- Hangs the motor that sways a walking robot's leg sideways under the pelvis.
- Datum: motor axis, along x; z up.
- Above: a block with a round face of 18 mm at z = 34, a key 2 mm wide and 1.1 mm high from x = -8.2 to 7, and four screw pilots on a 13 mm circle at 45°.
- Motor: faces at x = ±15, 21 mm wide, tail up to z = 30.5. M2 threads in both faces at y = ±5.5, z = 13.5 and 25.5. Lead sockets 15 mm wide at z = 19.5.
- The leg's yoke swings at x = ±21, within 10 mm of the axis and below it. Its 18 mm discs start 2 mm off the motor's faces.
- Torque: 0.5 N m about x, held on one leg; 1.37 N m about x or y with a motor blocked.
- Dry rooms; 2,000 a year.

This is a short U: a web on the block and two flanges down the motor's faces, laser-cut and bent from 1.2 mm 5052-H32.

The room over the motor's tail settles the order of work. Between tail and web there is 2.3 mm, which takes screw heads 1.7 mm high but no driver. So the bracket goes on the block first, and the motor slides up into it afterwards.

Inside, the flanges are 30.3 mm apart for a 30 mm case; the screws pull them in. They end 10 mm above the axis, clear of the turning discs. Windows leave the lead sockets open.

Torque about x twists the 21 mm wide web, half at each flange: 3 x 685 / (21 x 1.2²) = 68 MPa in shear, against about 110 at yield. Torque about y bends it most where two screw holes and the keyway leave 14.1 mm of width: 43 N x 11 mm / 3.4 mm³ = 139 MPa, against 193. The closed keyway takes the block's key, which is longer on one side, so the bracket fits only one way round.

CAD program (build123d, mm):

```python
"""Hip bracket. Hangs the hip roll servo under its yaw block; origin on the roll axis."""

import math
from build123d import *

SHEET = 1.2
BEND_R = 1.2
CLEAR = 2.4
NOSE = 10.5
FACE = 15
CASE_FAR, CASE_NEAR, CASE_SIDE = 25.5, 13.5, 5.5  # M2 holes in both faces
TAIL_HOLES = [(-CASE_FAR, y) for y in (-CASE_SIDE, CASE_SIDE)]
NEAR_HOLES = [(-CASE_NEAR, y) for y in (-CASE_SIDE, CASE_SIDE)]
CASE_HOLES = TAIL_HOLES + NEAR_HOLES
SOCKET_X = 19.5
POCKET = FACE + 0.15
PAD_END = 10  # brackets stop this far from the servo's axis
HORN_PCD = 13
HORN_HOLES = [(HORN_PCD / 2 * math.cos(math.radians(a)), HORN_PCD / 2 * math.sin(math.radians(a))) for a in (45, 135, 225, 315)]
EAR_HOLE = 6.4
KEY = (-8.2, 7)
KEY_W = 2
KEY_PLAY = 0.05
HIP_WEB = 34  # hip roll axis to the face of the yaw block
X = Vector(1, 0, 0)
Z = Vector(0, 0, 1)


def servo_plane(origin, output, tail):
    return Plane(origin, x_dir=-tail, z_dir=output)


def cheeks(plane, inside):
    """Sketch planes for two sheet walls, that far to each side of the plane."""
    return plane.offset(inside), plane.offset(-inside - SHEET)


def fold(start, end, one, other):
    """A right-angle bend along the inside corner from start to end; its legs run off along one and other."""
    start, end = Vector(start), Vector(end)
    with BuildPart() as bend:
        with BuildSketch(Plane(start + (one + other) * BEND_R, x_dir=one, z_dir=one.cross(other))):
            Circle(BEND_R + SHEET)
            Circle(BEND_R, mode=Mode.SUBTRACT)
            Rectangle(10, 10, align=Align.MAX, mode=Mode.INTERSECT)
        extrude(amount=(end - start).length, dir=(end - start).normalized())
    return bend.part


def outline(*corners):
    """A polygon; a third number rounds that corner."""
    with BuildSketch() as shape:
        Polygon(*[c[:2] for c in corners], align=None)
        for c in corners:
            if len(c) == 3:
                fillet(shape.vertices().sort_by_distance((c[0], c[1], 0))[0], c[2])
    return shape.sketch


def dots(places, d):
    with BuildSketch() as pattern:
        with Locations(*places):
            Circle(d / 2)
    return pattern.sketch


def key_outline(ends, play=0):
    with BuildSketch() as key:
        with Locations((sum(ends) / 2, 0)):
            SlotOverall(ends[1] - ends[0] + 2 * play, KEY_W + 2 * play)
    return key.sketch


def keyway(ends, mouth=None):
    """The slot for a key along x. Where the yoke slides on sideways, it opens with a lead-in at the edge x = mouth, and its round end is the stop."""
    half = KEY_W / 2 + KEY_PLAY
    with BuildSketch() as slot:
        add(key_outline(ends if mouth is None else (mouth - 1, ends[1]), KEY_PLAY))
        if mouth is not None:
            Polygon((mouth + 1.2, -half), (mouth + 1.2, half), (mouth - 1.2, half + 1.4), (mouth - 1.2, -half - 1.4), align=None)
    return slot.sketch


def horn_pattern(mouth=None):
    with BuildSketch() as pattern:
        Circle(EAR_HOLE / 2)
        add(keyway(KEY, mouth))
        add(dots(HORN_HOLES, CLEAR))
    return pattern.sketch


def case_pattern():
    """Four screw holes and the window over the sockets."""
    with BuildSketch() as pattern:
        add(dots(CASE_HOLES, CLEAR))
        with Locations((-SOCKET_X, 0)):
            RectangleRounded(5.6, 15.6, 1)
    return pattern.sketch


def case_pad(web):
    """A flange on a servo's face, bent from a web that far behind the axis."""
    with BuildSketch() as pad:
        add(outline((BEND_R - web, -NOSE), (-PAD_END, -NOSE, 3), (-PAD_END, NOSE, 3), (BEND_R - web, NOSE)))
        add(case_pattern(), mode=Mode.SUBTRACT)
    return pad.sketch


web = HIP_WEB - SHEET
with BuildPart() as bracket:
    with BuildSketch(Plane.XY.offset(web)):
        Rectangle(2 * (POCKET - BEND_R), 2 * NOSE)
        add(horn_pattern(), mode=Mode.SUBTRACT)
    with BuildSketch(*cheeks(servo_plane((0, 0, 0), X, Z), POCKET)):
        add(case_pad(web))
    extrude(amount=SHEET)
    for s in (-1, 1):
        add(fold((s * POCKET, -NOSE, web), (s * POCKET, NOSE, web), X * -s, -Z))

result = bracket.part
```
